Outer half of a folding link that keeps a helicopter's lower swashplate ring from turning with the rotor. Datum: the hinge pin's axis.

- Hinge: a 4 mm unhardened parallel pin (ISO 2338), fast in this part and turning in the neighbour's fork. The fork's gap is 8.24 mm wide and reaches 10 mm past the pin.
- Far end: a ball joint whose centre must lie 49 mm from the pin. It has an M5 female shank that ends 27 mm from the ball's centre, and a 2.5 mm lock nut goes behind it.
- Load: about 5 N along the pin in flight; allow 50 N for handling.
- It swings through a few tens of degrees as the ring slides and tilts. The drag on it pulses with the rotor, at 950 rpm.
- Outdoors, with dust.
- 40 a year.

The length follows from the ball joint: 49 − 27 − 2.5 = 19.5 mm from pin to end face. An M5 stud joins the two, so the end has a thread 11.5 mm deep. With the drill's run-out, that still leaves 4.4 mm of metal before the pin's hole.

The part is milled from 7.94 mm 7075-T6 plate. The plate's own thickness fills the 8.24 mm fork with 0.15 mm to spare on each side, so at that thickness neither face needs cutting. Rolled plate may be about 0.3 mm over, which would take up all the play, so measure it first and skim any piece thicker than 8.1 mm down to 7.94 mm. 7075 is chosen because only 1.5 mm stands beside the M5 thread. At 50 N × 49 mm, or 2.5 N m, the handling load is small. The load in flight is a tenth of that, but it never stops changing.

The width is 9 mm, with a full radius of 4.5 mm round the pin, which swings clear of the fork's floor. The pin's hole is reamed to 3.98 mm and holds the pin by its press fit.

CAD program (FreeCAD, mm):

```python
"""Knuckle."""

import FreeCAD as App
import Part
from FreeCAD import Vector

PLATE = 7.94
PITCH = {3: 0.5, 4: 0.7, 5: 0.8, 6: 1, 8: 1.25, 10: 1.5, 12: 1.75, 16: 2}
PRESS = 0.02
X = Vector(1, 0, 0)
Z = Vector(0, 0, 1)
KNUCKLE_L = 19.5
EYE = 4.5
PIN_D = 4
PIN_SEAT = PIN_D - PRESS


def reamed(at, along, d, depth):
    return Part.makeCylinder(d / 2, depth, at, along)


def tapped(at, along, d, depth):
    thread = Part.makeCylinder(d / 2, depth, at, along)
    core = Part.makeCylinder((d - PITCH[d]) / 2, depth + 2 * PITCH[d], at, along)
    return thread.fuse(core)


KNUCKLE_HOLES = [
    reamed(Vector(0, 0, PLATE), -Z, PIN_SEAT, PLATE),
    tapped(Vector(KNUCKLE_L, 0, PLATE / 2), -X, 5, 11.5),
]

outline = Part.Wire([
    Part.Arc(Vector(0, EYE, 0), Vector(-EYE, 0, 0), Vector(0, -EYE, 0)).toShape(),
    Part.LineSegment(Vector(0, -EYE, 0), Vector(KNUCKLE_L, -EYE, 0)).toShape(),
    Part.LineSegment(Vector(KNUCKLE_L, -EYE, 0), Vector(KNUCKLE_L, EYE, 0)).toShape(),
    Part.LineSegment(Vector(KNUCKLE_L, EYE, 0), Vector(0, EYE, 0)).toShape(),
])
knuckle = Part.Face(outline).extrude(Z * PLATE)
for hole in KNUCKLE_HOLES:
    knuckle = knuckle.cut(hole)

result = knuckle.removeSplitter()
Part.show(result)
```
